Each end of a tubular steel grab handle needs a foot to fix it to a robot's tower, whose skin is only 2 mm aluminium sheet. The handle's tube is 16 mm across with a 12 mm bore and meets the foot squarely at its centre, which is the datum. Behind the skin are two M5 threads, 19 mm above and 19 mm below that centre, for screws with 9.5 mm heads. The handle itself leans about 19 degrees from upright, and the same foot should serve at either end and on either side of the robot. A 300 N heave puts 150 N on each foot, acting up to 50 mm out from it. The tube is closed at both ends once joined. Yearly need: 400.

A round foot looks the same whatever angle the handle leans at, so one shape serves all four places. It is a 56 mm disc of 3 mm mild steel S235, laser-cut, tumbled, welded to the steel tube and then powder-coated.

The two 5.5 mm screw holes lie 19 mm from the centre. The heads stay 6 mm clear of the tube, which leaves room for the weld, and 4 mm inside the rim. A third hole of the same size in the middle vents the tube, which would otherwise be sealed when it is welded and baked.

The disc spreads the load over the thin skin. A heave along the skin gives 150 × (50 + 3) = 8 N m at the skin. Prying about the far rim, 47 mm away, that is 170 N on one M5 screw.

CAD program (CadQuery, mm):

```python
"""Handle foot. Its origin is the centre of the face that the tube is welded to; x points up on the robot, and z toward the skin."""

import cadquery as cq

FOOT_D = 56
FOOT_T = 3
CLEARANCE = {3: 3.4, 4: 4.5, 5: 5.5, 6: 6.6, 8: 9, 10: 11}

result = (
    cq.Workplane("XY")
    .circle(FOOT_D / 2)
    .pushPoints([(-19, 0), (0, 0), (19, 0)])  # the middle hole vents the tube
    .circle(CLEARANCE[5] / 2)
    .extrude(FOOT_T)
)
```
